- Fixed pointer on a robot's shoulder. It shows a fitter when the lower arm stands at zero.
- Datum: the shoulder axis, which is horizontal, and the robot's centre plane, which is square to it.
- Seat: a flat pad 135 mm above the axis, at least 70 mm wide, ending 74 mm from the centre plane. Two M6 threads lie 22 mm either side of the axis, 56 mm from the centre plane.
- Mark to point at: a 6 mm hole in the arm's inner face, 86 mm from the centre plane. At zero its centre is 137.4 mm straight above the axis.
- The arm swings past and must not touch. Its hub, 118 mm in radius, comes to 83 mm from the centre plane.
- No load beyond an accidental knock. 200 a year.

Everything needed lies in one plane, so this is a flat laser-cut plate with no bends. At 4.76 mm thick on a pad 135 mm up, its middle is at 137.4 mm, level with the centre of the arm's hole. That thickness also survives a knock.

The point projects from a 68 mm wide body that rests on the pad. Its tip is rounded 1 mm, so it is not sharp to the hand, and ends about 84 mm from the centre plane. That leaves 1.9 mm to the arm's face: close enough to read with little parallax, and clear when the arm swings. The plate lies above the hub's 118 mm radius, so the hub passes beneath.

Two 6.6 mm holes take the M6 screws. Their play allows the point to be set true at zero before tightening. Stainless 304 stays legible without paint.

CAD program (CadQuery, mm):

```python
"""Sync plate."""

import cadquery as cq

CLEARANCE = {6: 6.6}
PLATE = 4.76
SYNC_SCREWS = [(-22, -56), (22, -56)]


def make_sync_plate():
    """At the lower arm's zero its point faces the mark on the arm's inner face.
    The origin is level with the pad, 135 mm straight above the shoulder axis, in the robot's centre plane; the point looks toward -Y."""
    return (
        cq.Workplane("XY")
        .polyline([(-34, -72), (-8, -72), (0, -85), (8, -72), (34, -72), (34, -40), (-34, -40)])
        .close()
        .extrude(PLATE)
        .edges("|Z and (<X or >X)")
        .fillet(3)
        .edges("|Z and <Y")
        .fillet(1)
        .faces(">Z")
        .workplane(origin=(0, 0, PLATE))
        .pushPoints(SYNC_SCREWS)
        .hole(CLEARANCE[6])
    )


result = make_sync_plate()
```
